Near its edges, a circuit board in a satellite needs support from the frame above, or it will flutter at launch. Four supports do this, at (±15, ±45) from the middle.

- The board is 1.6 mm thick, with a 2.7 mm hole at each place. Nothing can be screwed on from below.
- The frame's underside is 5.9 mm above the board.
- From above, an M2.5 countersunk screw comes through the frame and reaches 3 mm below it.
- The board's share of a 20 g launch load is about 2 N a support.
- The supports must stay in place by themselves while the frame is lowered on.

Needed: four a year.

Only the upper end can be screwed, so the lower one is located by a pin and bonded. I turn a post 4.8 mm across and 5.9 mm long, which fills the gap exactly and bears on the board with its shoulder. A pin of 2.5 mm stands in the board's hole. It is 4 mm long, goes right through the board and keeps the post upright until the frame is on.

Left dry, the post stops the board only on its way up. The pin is 0.2 mm loose in its hole, so when the board swings down a dry post carries none of the 2 N. I therefore set the pin in low-outgassing epoxy, in the hole and under the shoulder, just before the frame goes on, and leave it to cure with the screw tight. Pliers from the board's edge hold the post while the screw is tightened, so that it doesn't turn in the wet epoxy. Over the 12.6 mm² of pin within the board, 2 N is 0.16 N/mm², which is little for epoxy.

The upper end is tapped M2.5, 4.6 mm deep, for a screw that reaches in 3 mm. That leaves 1.3 mm of solid metal above the pin and a little over 1 mm of wall round the thread.

With 2 N on it, strength decides nothing. Free-cutting brass gives a clean small thread and needs no coating.

CAD program (build123d, mm):

```python
"""Brass post."""

from build123d import *

BAR_H = (213.5, 214.5)
LEAD_IN = 0.3
PCB_T = 1.6
TRAY_H = 156
TRAY_T = 25.4
LOWER_H = TRAY_H + TRAY_T
HOUSING_H = LOWER_H + PCB_T
HOUSING_T = 24
UPPER_H = HOUSING_H + HOUSING_T
DECK_H = UPPER_H + PCB_T
STUB_D = 2.5
BRASS_D = 4.8
BRASS_STUD = 4
BRASS_L = BAR_H[1] - DECK_H
BRASS_THREAD = 4.6
LOW = (Align.CENTER, Align.CENTER, Align.MIN)
HIGH = (Align.CENTER, Align.CENTER, Align.MAX)

with BuildPart() as post:
    Cylinder(BRASS_D / 2, BRASS_L, align=LOW)
    Cylinder(STUB_D / 2, BRASS_STUD, align=HIGH)    # set in epoxy, in the board's hole and under the shoulder
    chamfer(post.edges().filter_by(GeomType.CIRCLE).sort_by(Axis.Z)[0], LEAD_IN)
    with Locations((0, 0, BRASS_L)):
        Hole(2.5 / 2, BRASS_THREAD)

result = post.part
```
